An electricity meter takes its neutral reference through one light plug-in contact, which passes only milliamperes. Design that contact. Origin: on the floor of its plastic pocket, under the blade's centre; x across the blade, y along it.

- Blade: 2.4 mm thick, enters from above, tip 2 mm above the floor. It may be 0.5 mm off line.
- Pushing the meter in should cost no more than 40 N here.
- Pocket: 14.2 x 47.6 mm at its mouth, centred at x 1.7, y -3.7, 19 mm deep, sides drafted 1 degree. The contact may stand 3 mm proud.
- Two blind bosses for 2.9 mm tapping screws at y ±14.25.
- The neutral wire ends in a push-on receptacle for a 6.3 x 0.8 mm tab. It comes down from above at x 5.4, y 14.2.
- Outdoor temperatures, occasional damp, many meter changes.
- 20,000 a year.

With so little current, the contact can be all spring. It is stamped from 0.8 mm phosphor bronze and tinned. That is also the standard thickness of a 6.3 mm tab, so the wire's tab is simply bent up from the same strip. On a plain, square-ended tab the receptacle's dimple has nothing to snap into, and only friction holds the neutral wire. The tab therefore has a detent hole 1.8 mm across, centred 4.5 mm below its tip, where the dimple of a standard receptacle comes to rest. The tip is bevelled by 0.7 mm at its corners and 0.15 mm on each face, so that the receptacle slides on easily.

Two leaves, 13 mm wide, rise from the base and lean together to a throat of about 1.5 mm, 16.5 mm up. The blade pushes each aside by 0.45 mm. As a cantilever 16.5 mm long with a rigid root, a leaf then presses with about 18 N at a stress near 220 MPa. The bends and the base between the leaves give as well, which leaves a grip of about 13 N. A blade 0.5 mm off line clears one leaf and pushes the other aside by 0.95 mm: with a rigid root, that is about 39 N at 460 MPa. The strip must therefore be ordered hard, with a yield strength of at least 500 MPa, so that it keeps its grip over many changes.

Above the throat the leaves flare out again and catch a blade that is off line. Pushing in costs at most about 34 N with a friction of 0.2, or 37 N if the blade is 0.5 mm off line.

The base runs on beyond the leaves to two 3.1 mm holes, 28.5 mm apart, clear of the bends. Its lower end turns up 6 mm.

The part in OpenSCAD (millimetres):

```openscad
// Seventh jaw.

$fn = 96;

SEVENTH_T = 0.8;
SEVENTH_R = 1.6;
SEVENTH_PITCH = 28.5;
TANG_X = 5.4;
TANG_Y = 14.2;
FLAG_Z = 7;

t = SEVENTH_T;
w = 3.2;
end = TANG_Y + 6.3 / 2;
eps = 0.01;

function unit(v) = v / norm(v);
function left(v) = [-v.y, v.x];
function xy(c) = [c.x, c.y];

// Arc of radius r that rounds corner p between a and b, shifted d to the left.
function bend(a, p, b, r, d = 0) =
    let (
        u = unit(p - a),
        v = unit(b - p),
        turn = atan2(cross(u, v), u * v),
        s = sign(turn),
        centre = p - u * r * tan(abs(turn) / 2) + s * r * left(u),
        from = atan2(u.y, u.x) - s * 90,
        n = ceil($fn * abs(turn) / 360)
    )
    [for (k = [0:n])
        let (angle = from + turn * k / n)
        centre + (r - s * d) * [cos(angle), sin(angle)]];

// Line through points with bends of radius r, shifted d to the left.
function side(points, r, d) =
    let (n = len(points) - 1)
    [
        points[0] + d * left(unit(points[1] - points[0])),
        for (i = [1:n - 1])
            each bend(points[i - 1], points[i], points[i + 1], r, d),
        points[n] + d * left(unit(points[n] - points[n - 1]))
    ];

function reversed(list) = [for (i = [len(list) - 1:-1:0]) list[i]];

// Diamond that, centred on a corner, bevels it by x across and y down.
function bevel(x, y) = [[-x, 0], [0, -y], [x, 0], [0, y]];

// Both halves of a run of corners that is symmetric about x = 0.
function mirrored(half) = concat(
    half,
    [for (c = reversed(half)) len(c) == 3 ? [-c.x, c.y, c[2]] : [-c.x, c.y]]
);

// Section of a sheet t thick, bent along its middle line with inside radius r.
module strip(points, t, r) {
    polygon(concat(
        side(points, r + t / 2, t / 2),
        reversed(side(points, r + t / 2, -t / 2))
    ));
}

// Polygon from corners [x, y] or [x, y, radius].
module rounded(corners) {
    n = len(corners);
    polygon([
        for (i = [0:n - 1])
            let (c = corners[i])
            each len(c) == 3
                ? bend(xy(corners[(i + n - 1) % n]), xy(c), xy(corners[(i + 1) % n]), c[2])
                : [c]
    ]);
}

difference() {
    union() {
        linear_extrude(t)
            rounded(mirrored([
                [4.6, -end - 6.2], [4.6, -8, 1], [1.8, -8],
                [1.8, 8], [w, 8, 0.5], [w, end]
            ]));

        // two leaves, 1.5 apart at the throat
        rotate([90, 0, 0])
            linear_extrude(2 * 6.5, center = true)
                strip(mirrored([[3.2, 20], [1, 16.5], [4.6, t / 2]]), t, SEVENTH_R);

        // 6.3 x 0.8 quick-connect tab
        translate([0, TANG_Y, 0])
            rotate([90, 0, 0])
                linear_extrude(6.3, center = true)
                    strip([[0, t / 2], [TANG_X, t / 2], [TANG_X, FLAG_Z + 8]], t, SEVENTH_R);

        // upturned end
        rotate([90, 0, 90])
            linear_extrude(2 * 4.6, center = true)
                strip([[-end, t / 2], [-end - 9, t / 2], [-end - 9, 6]], t, 1.5 * SEVENTH_R);
    }

    for (y = [-SEVENTH_PITCH / 2, SEVENTH_PITCH / 2])
        translate([0, y, -eps])
            cylinder(r = 1.55, h = t + 2 * eps);

    // the tab's detent hole, 4.5 below its tip, and the bevels of the tip
    translate([TANG_X, TANG_Y, FLAG_Z + 8]) {
        translate([0, 0, -4.5])
            rotate([0, 90, 0])
                cylinder(r = 0.9, h = 2 * t, center = true);

        for (s = [-1, 1]) {
            translate([s * t / 2, 0, 0])
                rotate([90, 0, 0])
                    linear_extrude(7, center = true)
                        polygon(bevel(0.15, 0.8));
            translate([0, s * 6.3 / 2, 0])
                rotate([90, 0, 90])
                    linear_extrude(2 * t, center = true)
                        polygon(bevel(0.7, 0.7));
        }
    }
}
```
